- Sits on a compression spring of a sheet hold-down and takes the thrust of the screw that preloads it.
- Spring: 56 mm outside, 10 mm wire, 36 mm inside, closed ends, axis upright. Force up to 2.8 kN.
- Datum: the spring's upper end. An M20 set screw comes down on the same axis, and its lock nut stays 20 mm above the datum.
- The screw is turned under load when the preload is set. It must stay centred on the spring.
- A second spring stands 61 mm to one side, with the same fittings.
- The spring works through 4 mm, 30 times a minute, in a dry and dusty workshop.
- 600 a year.

A screw 20 mm across has to load a coil with a mean diameter of 46 mm, and neither may wander sideways. A stepped disc does this, turned in one piece from bar.

Its flange is 56 mm, the same as the spring, which leaves 5 mm to the next cap. Below it a 35 mm spigot enters the coil with 1 mm of play. The spigot is 10 mm long, one wire thickness, so it centres the closed end coil. Its edge is chamfered by 1 mm to find the coil.

On top, a recess of 20.5 mm, 3 mm deep, keeps the screw's tip on the axis.

The flange is 7 mm thick. The coil presses 5.5 mm outside the spigot, so bending at the spigot's root is 2,800 x 5.5 / (110 x 7² / 6) = 17 MPa. C45 is chosen over mild steel because the screw's tip grinds in the recess under load.

The part in FreeCAD (millimetres):

```python
"""Spring cap."""

import FreeCAD as App
import Part
from FreeCAD import Vector

SPRING_D = 56
SPRING_WIRE = 10
CAP_T = 7
CAP_SPIGOT = 10
CAP_SINK = 3


def rod(d, z0, z1):
    """A cylinder from z0 to z1 along the z axis."""
    return Part.makeCylinder(d / 2, z1 - z0, Vector(0, 0, z0))


def break_ends(part, size):
    """Chamfers the round edges at both ends of a turned piece."""
    circles = [e for e in part.Edges if isinstance(e.Curve, Part.Circle)]
    heights = [e.CenterOfMass.z for e in circles]
    low, high = min(heights), max(heights)
    rims = [e for e, z in zip(circles, heights) if z < low + 1e-4 or z > high - 1e-4]
    return part.makeChamfer(size, rims)


part = rod(SPRING_D, 0, CAP_T)
part = part.fuse(rod(SPRING_D - 2 * SPRING_WIRE - 1, -CAP_SPIGOT, 0)).removeSplitter()
part = break_ends(part, 1)
part = part.cut(rod(20.5, CAP_T - CAP_SINK, CAP_T))

result = part
Part.show(result)
```
